This part joins the hub bearing's housing to the six braces of a combat robot's spinning shell. One a year.

Datum: spin axis, angles from the first brace. The braces are 6.35 thick, at 60° steps. Their tops are cut 3.17 lower from radius 75 to 97.1, where you sit and are welded; that step must centre the shell. The housing lies flat on you and is held by six M5 screws from above, on an 88.9 circle at 30° + 60° steps. It must come off and go back centred: for two 4 mm dowels at radius 36 its underside offers a 4.02 hole at 0° and a radial slot, 4.05 wide and 5 long, at 180°, which takes up the scatter of their distance. An 8 mm lock pin passes at radius 36, 72°. It pushes sideways with 240 N. A fixed 28.5 shaft runs through the middle.

A spring pushes the housing down with up to 286 N; the largest steady reaction, 142 N up, comes at radius 126, possibly under one brace, with shocks.

A hub with six fingers puts steel only where the load runs. Suppose one finger takes the whole 142 N. Where it leaves the brace, at radius 75, it is 8 wide, and at 6.35 thick it sees 142 x 51 / 53.5 = 135 MPa. With the hub's flexing I estimate 170; shocks need a test. Half the thickness would give four times as much, past yield, so it is 6.35 plate in S355.

It is laser cut. The fingers taper from 17 wide to 6.35, the braces' own thickness, and end at radius 97. The six tips centre the plate between the braces' steps with 0.1 of play. Two opposite tips carry forks that straddle their braces and set the angle.

The hub is 70 across with a 40 hole. Small lobes carry the tapped M5 holes, and an 18 mm lobe surrounds the lock pin. The dowel holes are reamed 0.02 under size, so the dowels stay in this plate.

CAD program (FreeCAD, mm):

```python
"""Top plate. A finger laps the nose of each brace, the first along +x; a lobe takes each housing screw."""

import math
import FreeCAD as App
import Part
from FreeCAD import Vector

THICK = 6.35
CLOSE_PLAY = 0.1
LOCK_R, LOCK_TURN, LOCK_HOLE_D, LOCK_LOBE_D = 36, 100, 8.5, 18
SHELL_TURN = 28  # the first brace's angle from the robot's front; LOCK_TURN counts from there too
BRACES = 6
BELLY_RADII = (83, 95)
TOP_HUB_D, TOP_HOLE_D, TOP_LOBE_W, TOP_FILLET = 70, 40, 11.5, 2.5
FINGER_R, FINGER_ROOT_R, FINGER_ROOT_W = 97, 30, 17  # the six tips centre it between the braces' steps
FORK_W, FORK_L = 14, 10  # two opposite fingers straddle their braces, and clock it
DOWEL_D = 4
DOWEL_R = 36
DOWEL_PRESS_D = DOWEL_D - 0.02
HOUSING_PCD = 88.9
HOUSING_SCREWS = 6


def polar(radius, angle):
    return radius * math.cos(math.radians(angle)), radius * math.sin(math.radians(angle))


def around(shape, count, start=0):
    """Copies of the shape, evenly turned about the plate's axis."""
    return [shape.rotated(Vector(0, 0, 0), Vector(0, 0, 1), start + i * 360 / count) for i in range(count)]


def upright_edges(shape):
    return [e for e in shape.Edges if abs(e.CenterOfMass.z - THICK / 2) < 0.001]


hub = Part.makeCylinder(TOP_HUB_D / 2, THICK)

finger_points = [Vector(FINGER_ROOT_R, -FINGER_ROOT_W / 2), Vector(BELLY_RADII[0], -THICK / 2),
                 Vector(FINGER_R, -THICK / 2), Vector(FINGER_R, THICK / 2),
                 Vector(BELLY_RADII[0], THICK / 2), Vector(FINGER_ROOT_R, FINGER_ROOT_W / 2)]
finger = Part.Face(Part.makePolygon(finger_points + finger_points[:1])).extrude(Vector(0, 0, THICK))

# The lobe's inner end lies within the hub
lobe_end = HOUSING_PCD / 2
lobe_root = lobe_end - TOP_LOBE_W
a = Vector(lobe_root, -TOP_LOBE_W / 2)
b = Vector(lobe_end, -TOP_LOBE_W / 2)
c = Vector(lobe_end, TOP_LOBE_W / 2)
d = Vector(lobe_root, TOP_LOBE_W / 2)
lobe_wire = Part.Wire([
    Part.LineSegment(a, b).toShape(),
    Part.Arc(b, Vector(lobe_end + TOP_LOBE_W / 2, 0), c).toShape(),
    Part.LineSegment(c, d).toShape(),
    Part.LineSegment(d, a).toShape(),
])
lobe = Part.Face(lobe_wire).extrude(Vector(0, 0, THICK))

plate = hub.multiFuse(around(finger, BRACES) + around(lobe, HOUSING_SCREWS, 180 / BRACES)).removeSplitter()

# Round the corners where the fingers and lobes leave the hub
corners = [e for e in upright_edges(plate)
           if math.hypot(e.CenterOfMass.x, e.CenterOfMass.y) < TOP_HUB_D / 2 + 0.1]
plate = plate.makeFillet(TOP_FILLET, corners)

fork = Part.makeBox(FORK_L, FORK_W, THICK, Vector(FINGER_R - FORK_L / 2, -FORK_W / 2, 0))
fork = fork.makeFillet(1, upright_edges(fork))
fork_gap_w = THICK + 2 * CLOSE_PLAY
fork_gap = Part.makeBox(FORK_L, fork_gap_w, THICK, Vector(FINGER_R, -fork_gap_w / 2, 0))

lock_at = Vector(*polar(LOCK_R, LOCK_TURN - SHELL_TURN))
lock_lobe = Part.makeCylinder(LOCK_LOBE_D / 2, THICK, lock_at)

plate = plate.multiFuse(around(fork, 2) + [lock_lobe]).removeSplitter()

cuts = around(fork_gap, 2)
cuts.append(Part.makeCylinder(LOCK_HOLE_D / 2, THICK, lock_at))
cuts.append(Part.makeCylinder(TOP_HOLE_D / 2, THICK))
cuts += around(Part.makeCylinder(DOWEL_PRESS_D / 2, THICK, Vector(DOWEL_R, 0, 0)), 2)
cuts += around(Part.makeCylinder(5 / 2, THICK, Vector(HOUSING_PCD / 2, 0, 0)), HOUSING_SCREWS, 180 / BRACES)  # M5

result = plate.cut(cuts).removeSplitter()
Part.show(result)
```
